Fine dust must go through the pleated filter of our robot vacuum and not round it. Design the seal between the cartridge and the walls of its well.

Heights are from the well's floor.
- Cartridge: 74 x 78 mm outside, corners of 2 mm radius, 6 mm high, its underside at 7 mm.
- Well: 78 x 82 mm at its top edge, 17.8 mm up, narrowing downward by 0.6° on each side; corners of 2 mm radius. On one of the 78 mm sides the wall is only 11 mm high over 52 mm of its length, from a corner on: there the cleaned air flows off to the blower.
- The seal stays on the cartridge and is thrown away with it.

The owner pushes the cartridge in from above with a finger and pulls it out by a fin. The pressure across the filter is at most 1,000 Pa. 150,000 a year, and more as spares.

Beside the cartridge the well leaves about 1.9 mm on each side. A foam ring 2.7 mm wide is squeezed there by 0.8 mm, or 30%. That closes the gap even when the cartridge sits a little off centre, and a finger can still push it home.

The ring is 3 mm high, half the cartridge's height. A taller one would drag more on the walls and seal no better against 1,000 Pa. It is glued on 0.5 mm above the cartridge's underside, so it lies 7.5 to 10.5 mm up, 0.5 mm below the edge of the low wall. Higher up, it would stick out above that wall: flush with the cartridge's top, at 10 to 13 mm, only its lowest 1 mm would still press there, too little to rely on against dust.

It is die-cut from sheet as one closed frame, 79.4 x 83.4 mm outside. The inside matches the cartridge's 74 x 78 mm, so it slips over and needs only a little adhesive. Its outer corners have a radius of 2.8 mm, so the foam is not bunched up in the corners of the well.

CAD program (build123d, mm):

```python
"""Filter seal. Its underside is at z = 0, which lies 7.5 mm above the well's floor."""

from build123d import *

DRAFT = 0.6
FILTER = (46, 124, -14, 68)
FILTER_EDGE = 2


def outline(points, r=0):
    with BuildSketch() as sketch:
        if sum(a[0] * b[1] - a[1] * b[0] for a, b in zip(points, points[1:] + points[:1])) < 0:
            points = points[::-1]
        Polygon(*points, align=None)
        if r:
            fillet(sketch.vertices(), r)
    return sketch.sketch


def oblong(x0, x1, y0, y1, r=0):
    return outline([(x0, y0), (x1, y0), (x1, y1), (x0, y1)], r)


def drafted(sketch, z0, z1, draft=DRAFT):
    """The sketch extruded from z0 to z1, narrower at z1 by its draft (wider, if that is negative)."""
    solids = []
    for face in sketch.faces():
        solid = Solid.extrude(face.moved(Location((0, 0, z0))), (0, 0, z1 - z0))
        if draft:
            sides = [side for side in solid.faces() if abs(side.normal_at().Z) < 0.5]
            solid = solid.draft(sides, Plane((0, 0, z0), z_dir=(0, 0, z1 - z0)), draft)
        solids.append(solid)
    return solids


def straight(sketch, z0, z1):
    return drafted(sketch, z0, z1, 0)


def filter_outline(grow, r=2):
    x0, x1, y0, y1 = FILTER
    return oblong(x0 - grow, x1 + grow, y0 - grow, y1 + grow, r)


with BuildPart() as seal:
    add(straight(filter_outline(0.7, 2.8) - filter_outline(-FILTER_EDGE), 0, 3))

result = seal.part
```
